- The hub on which a robot's wheel bogie rocks by 4° each way. It sits in the bogie's arm and houses two plain bushes.
- Datum: inner face of the frame gap. The gap is 111 mm wide and a 20 mm pin crosses it.
- Bushes: 25 mm outside, 18 mm deep in their seats, each with a flange 32 mm across and 2 mm thick that runs against the frame.
- Arm: 12 mm plate, from 92 to 104 mm.
- The wheels push up with 1.3 kN at 132 mm, beyond the outer end of the gap.
- A motor on the same bogie passes with its flat side 22.7 mm from the pin's axis.
- 2,000 a year.

Because the wheels push from outside the gap, the bushes work as a couple, and the further apart they sit the less each carries. I use nearly the whole gap: 111 mm less two flanges and 0.5 mm of play at each end gives a boss 106 mm long. The bushes' centres are then 88 mm apart. The outer one takes about 1.8 kN and the inner one about 0.5 kN the other way.

The boss is turned from S235 tube, which welds well to the arm. An outside diameter of 38 mm leaves 3.7 mm to the motor, and a 6.5 mm wall under the weld. Bending beside the arm is only about 9 MPa.

The bore is 25 mm from end to end, without a step. Welding will pull it slightly, so both seats are reamed afterwards in one pass and stay in line. Chamfers at both mouths lead the bushes in.

The part in CadQuery (millimetres):

```python
"""Pivot boss, z outward; z = 0 is its inner end, 2.5 mm from the inner face of the frame gap."""

import cadquery as cq

RAIL_Y = 174
RAIL_T = 6
PIVOT_L = 120
PIVOT_WASHER = 3
PIVOT_Y = RAIL_Y + RAIL_T + PIVOT_WASHER - PIVOT_L
BUSH_D = 25
BUSH_LIP = 2
BOSS_D = 38
END_PLAY = 0.5
BOSS_L = RAIL_Y - PIVOT_Y - 2 * (BUSH_LIP + END_PLAY)


def turned(points):
    """Half section (radius, z) of a round piece."""
    return cq.Workplane("XZ").polyline(points).close()


outer, inner = BOSS_D / 2, BUSH_D / 2
boss = turned([
    (inner, 0.5),
    (inner + 0.5, 0),
    (outer - 1, 0),
    (outer, 1),
    (outer, BOSS_L - 1),
    (outer - 1, BOSS_L),
    (inner + 0.5, BOSS_L),
    (inner, BOSS_L - 0.5),
]).revolve(360, (0, 0, 0), (0, 1, 0))

result = boss
```
